Job: the sole that bolts one side of a cooler frame to a generator set's skid.

Datum: the middle of the frame's upright, at the inner face of its web. x runs toward the engine, y outboard. The upright is a channel that covers x from -130 to 130 and y from 0 to 60. A leaning 40 mm square stay lands at x -780, y 32. Both are welded on top.

Underneath are two cross bearers, x -900 to -700 and x -100 to 100. Each has one captive M16 nut: at x -840, y 32 and at x 50, y -34.

When the hoses are under pressure the stay pushes down along its length with 6.4 kN, 30 degrees from upright, and the upright pulls up with 5.5 kN. There is a left and a right side. 300 a year.

The stay pushes its foot away from the upright, so one plate joins them and the bearers don't have to. The stay's sideways share is 6.4 × sin 30° = 3.2 kN. The strip between the two is 72 × 12 mm, so it sees under 4 MPa.

The thickness comes from the bolt beside the upright. It sits 34 mm inboard of the web and holds down 5.5 kN. If only a strip 70 wide bends, the stress is 5500 × 34 / (70 × 12² / 6) = 111 MPa, about half of what S235 bears.

Round the upright the plate stands out by 8 mm for the welds, and it widens inboard to -75 to take that bolt. The holes are 18.5, so the welded frame can find both nuts.

It is laser-cut and flat, with plain holes. Turned over, it serves the other side.

The model, in CadQuery:

```python
"""Pack foot. The sole under a post and its stay, drawn as on the far side; the origin is under the middle of the post's web, half way through."""

import cadquery as cq

NEAR, FAR = SIDES = (-1, 1)  # the far side mirrors the near one
CLEARANCE = {4: 4.5, 5: 5.5, 6: 6.6, 6.3: 7, 8: 9, 10: 11, 12: 13.5, 16: 17.5, 20: 22}
SILENCER_X = 450
COOLER_X = 1250
PACK_W = 1704
PACK_D = 260
PACK_FLANGE = 60
PACK_FOOT_T = 12
PACK_STAY_Y = PACK_W / 2 + 32
PACK_FOOT_BOLTS = {x: [(u, side * y) for side in SIDES] for x, u, y in ((SILENCER_X, -40, PACK_STAY_Y), (COOLER_X, 50, 818))}  # by bearer

toe, heel, edge = SILENCER_X - COOLER_X - 75, PACK_D / 2 + 8, PACK_FLANGE + 8
foot = (
    cq.Workplane("XY")
    .polyline([(toe, -4), (-heel - 70, -4), (-heel, -75), (heel, -75), (heel, edge), (toe, edge)])
    .close()
    .extrude(PACK_FOOT_T / 2, both=True)
    .edges("|Z")
    .fillet(8)
    .faces(">Z")
    .workplane(origin=(0, 0, 0))
    .pushPoints([(x + u - COOLER_X, y - PACK_W / 2) for x, bolts in PACK_FOOT_BOLTS.items() for u, y in bolts if y > 0])
    .hole(CLEARANCE[16] + 1)
)

result = foot
```
